This is the front wall of a one-man cabin that also carries a spraying arm. Datum is the floor plate's top at the wall's outer face.

- The wall fits between side sheets 990 mm apart. It meets the roof's underside 1,867 mm up and 260 mm further back.
- Two arm brackets are welded on outside, up to 982 mm high, and need an upright face. Two cross beams stand behind them, centred at 362 and 902 mm. The arm pulls and pushes there with about 50 kN.
- The windscreen, 870 x 750 mm, is glued on above with a 15 mm lap. Its wiper needs two M8 threads, 190 mm apart, below the glass.
- A valve bank needs four M8 threads on 380 x 110 mm, centred 90 mm to the left, seen from outside, and 102 mm up, and a way in for cables.

Ten a year; wet concrete and acid mist.

An upright lower half for the arm and a sloping upper half for the view make one sheet with one fold. The fold lies 1,042 mm up, 60 mm above the brackets. From there the wall leans back by 17.5° to the roof.

I use 8 mm S235, laser-cut and bent. The sheet passes the brackets' 50 kN straight into the beams behind it, so it need not span far. The same thickness holds the M8 threads for valves and wiper without nuts inside.

The window opening is 840 x 720 mm with 50 mm corners, centred in the slope. That gives the glass its 15 mm lap, and leaves a border of about 72 mm below the opening for the wiper. A 24 mm hole beside the valves lets the cables through. Paint follows welding.

The model, in CadQuery:

```python
"""Cabin front. The brief's datum lies at y = 680, z = 1438; the outer face looks toward +y, and z is up."""

import math

import cadquery as cq

ROOF_TOP = 3320
CABIN_HALF, CABIN_BOTTOM, CABIN_T, CABIN_FLOOR_T, CABIN_ROOF_T, CABIN_FRONT_T = 500, 1430, 5, 8, 15, 8
CABIN_FLOOR, CABIN_CEILING = CABIN_BOTTOM + CABIN_FLOOR_T, ROOF_TOP - CABIN_ROOF_T
CABIN_FRONT, CABIN_WAIST, CABIN_BROW, CABIN_TOE = 680, 2480, 420, 790
WINDSCREEN = (840, 720)
WIPER_AT = (-370, 405)
WIPER_SCREWS = [(-50, 0), (140, 0)]
ARM_X = 90
ARM_VALVES_Z, ARM_VALVES_BOLTS = 1540, (380, 110)

WINDSCREEN_PLANE = cq.Plane(
    origin=(0, (CABIN_FRONT + CABIN_BROW) / 2, (CABIN_WAIST + CABIN_CEILING) / 2),
    xDir=(1, 0, 0),
    normal=(0, CABIN_CEILING - CABIN_WAIST, CABIN_FRONT - CABIN_BROW),
)

half = CABIN_HALF - CABIN_T
lean = math.atan2(CABIN_FRONT - CABIN_BROW, CABIN_CEILING - CABIN_WAIST)
inside = 1.5 * CABIN_FRONT_T
outer_bend = (CABIN_FRONT, CABIN_WAIST)
inner_bend = (CABIN_FRONT - CABIN_FRONT_T, CABIN_WAIST - CABIN_FRONT_T * math.tan(lean / 2))

# Sheet bent along x
piece = (
    cq.Workplane("YZ", origin=(-half, 0, 0))
    .polyline([
        (CABIN_FRONT, CABIN_FLOOR),
        outer_bend,
        (CABIN_BROW, CABIN_CEILING),
        (CABIN_BROW - CABIN_FRONT_T * math.cos(lean), CABIN_CEILING - CABIN_FRONT_T * math.sin(lean)),
        inner_bend,
        (CABIN_FRONT - CABIN_FRONT_T, CABIN_FLOOR),
    ])
    .close()
    .extrude(2 * half)
    .edges(cq.selectors.NearestToPointSelector((0, *outer_bend)))
    .fillet(inside + CABIN_FRONT_T)
    .edges(cq.selectors.NearestToPointSelector((0, *inner_bend)))
    .fillet(inside)
)

windscreen = (
    cq.Workplane(WINDSCREEN_PLANE)
    .placeSketch(cq.Sketch().rect(*WINDSCREEN).vertices().fillet(50))
    .extrude(20, both=True)
)
wiper_holes = (
    cq.Workplane(WINDSCREEN_PLANE)
    .pushPoints([(WIPER_AT[0] + u, WIPER_AT[1] + v) for u, v in WIPER_SCREWS])
    .circle(4)
    .extrude(20, both=True)
)
# the cables to the arm's valves and the wiper
cable_hole = cq.Workplane("XZ").center(-290, 1590).circle(24 / 2).extrude(-CABIN_TOE)
valve_holes = (
    cq.Workplane("XZ", origin=(ARM_X, 0, ARM_VALVES_Z))
    .rarray(*ARM_VALVES_BOLTS, 2, 2)
    .circle(8 / 2)
    .extrude(-CABIN_TOE)
)

result = piece.cut(windscreen).cut(wiper_holes).cut(cable_hole).cut(valve_holes)
```
